The disc by which two ring magnets hold a pump shaft at its height.

- Datum: a downward shoulder on the shaft, 19.7 mm across. Below it the shaft is 13.99 mm, and a 29 mm nut clamps the disc from below.
- Pole faces: the upper at 2.8 mm below the datum, the lower at 11.6 mm. Running gap to each: 0.4 mm.
- Both magnets have a coil slot from 48 to 70 mm diameter, with poles inside and outside it. The upper inner pole starts at 29 mm.
- A ring of 82 mm bore surrounds the disc.
- 0.2 mm above the datum is a ball bearing's inner ring, 20 to 23.6 mm across. It must stop the shaft's rise by touching the disc, and nothing else may touch.
- Pull up to 300 N; 27,000 rpm; 120 °C.
- It also serves as the lower balancing plane, reached from below.
- 500 a year.

The disc must carry flux and spin fast, so it is 42CrMo4, turned from heat-treated bar, nickel plated and balanced. At 27,000 rpm the bore sees about 83 MPa, which is little for this steel.

The pole faces are 8.8 mm apart; two gaps of 0.4 mm leave a disc 8 mm thick. That also suits the flux: at the inner pole's edge the disc offers π × 48 × 8 = 1,206 mm², slightly more than the pole's 1,149 mm². An outside of 80 mm covers 5 mm of the outer pole and clears the ring by 1 mm.

A hub 23.4 mm across rises to the shaft's shoulder. It is wider than the shoulder, so its rim meets the bearing's inner ring after 0.2 mm, and it stays clear of the outer ring.

Twelve M4 holes for balancing screws lie on 58 mm, opposite the coil slot, where they take no pole area and still leave 1,074 mm² for the flux. The bore is 14 mm.

The part in build123d (millimetres):

```python
"""Thrust disc, built up from its underside at z = 0. The brief's datum, the shaft's shoulder, is at z = 11.2, the hub's top.

TOUCH_Z, UPPER_POLE_Z and DISC_Z are heights in the whole pump, counted from the top of its carrier plate."""

from math import cos, radians, sin, tan
from build123d import *

MAGNET_GAP = 0.4
TOUCH_END_GAP = 0.2
TOUCH_Z = 81
LANDING_R = 11.7
UPPER_POLE_Z, DISC_R, DISC_T = 78, 40, 8
DISC_Z = UPPER_POLE_Z - MAGNET_GAP - DISC_T
DISC_SEAT_R = 7
TRIM_R = 29
UP = (0, 0, 1)


def polar(r, angle, z=0):
    return r * cos(radians(angle)), r * sin(radians(angle)), z


def circle(r, count, z, start=0):
    return [polar(r, start + 360 * i / count, z) for i in range(count)]


def plain(places, along, d, depth, **more):
    return dict(holes=places, along=along, d=d, depth=depth, **more)


def tapped(places, along, size, length, depth=None, pitch=None, **more):
    pitch = pitch or {3: 0.5, 4: 0.7, 5: 0.8, 6: 1, 8: 1.25, 10: 1.5, 12: 1.75}[size]
    return plain(places, along, round(size - pitch, 1), depth or length + 3 * pitch,
                 tap=size, tap_depth=length, pitch=pitch, **more)


def section(points):
    """Half section about z. A point is (r, z), (r, z, chamfer) or (r, z, 0, radius)."""
    with BuildSketch() as sketch:
        Polygon(*[p[:2] for p in points], align=None)
        for r, z, *size in points:
            if any(size):
                corner = sketch.vertices().sort_by_distance((r, z))[0]
                (chamfer if size[0] else fillet)(corner, size[-1])
    return Plane.XZ * sketch.sketch


def drill(*patterns):
    """Cuts hole patterns into the part being built; threads stand at their major diameter."""
    for h in patterns:
        r, depth = h["d"] / 2, h["depth"]
        mouth, start = h.get("tap", h["d"]) / 2, h.get("counterbore", (0, 0))
        shape = [(0, 0), (start[0] / 2, 0), (start[0] / 2, start[1])] if start[0] else [(0, 0)]
        shape += [(mouth, start[1])]
        if h.get("tap_depth", depth) < depth:
            shape += [(mouth, h["tap_depth"]), (r, h["tap_depth"]), (r, depth)]
        else:
            shape += [(mouth, depth)]
        hole = revolve(section(shape + [(0, depth + r / tan(radians(59)))]), Axis.Z, mode=Mode.PRIVATE)
        with Locations(*[Plane(p, z_dir=h["along"]) for p in h["holes"]]):
            add(hole, mode=Mode.SUBTRACT)


def turned(profile, *patterns):
    with BuildPart() as piece:
        revolve(section(profile), Axis.Z)
        drill(*patterns)
    return piece.part


DISC_TAPS = tapped(circle(TRIM_R, 12, 0), UP, 4, DISC_T + 1.5, DISC_T + 2.6)
HUB_H = TOUCH_Z - TOUCH_END_GAP - DISC_Z
THRUST_DISC = [(DISC_SEAT_R, 0, 0.3), (DISC_R, 0, 0.3), (DISC_R, DISC_T, 0.3), (LANDING_R, DISC_T),
               (LANDING_R, HUB_H), (DISC_SEAT_R, HUB_H, 0.5)]

result = turned(THRUST_DISC, DISC_TAPS)
```
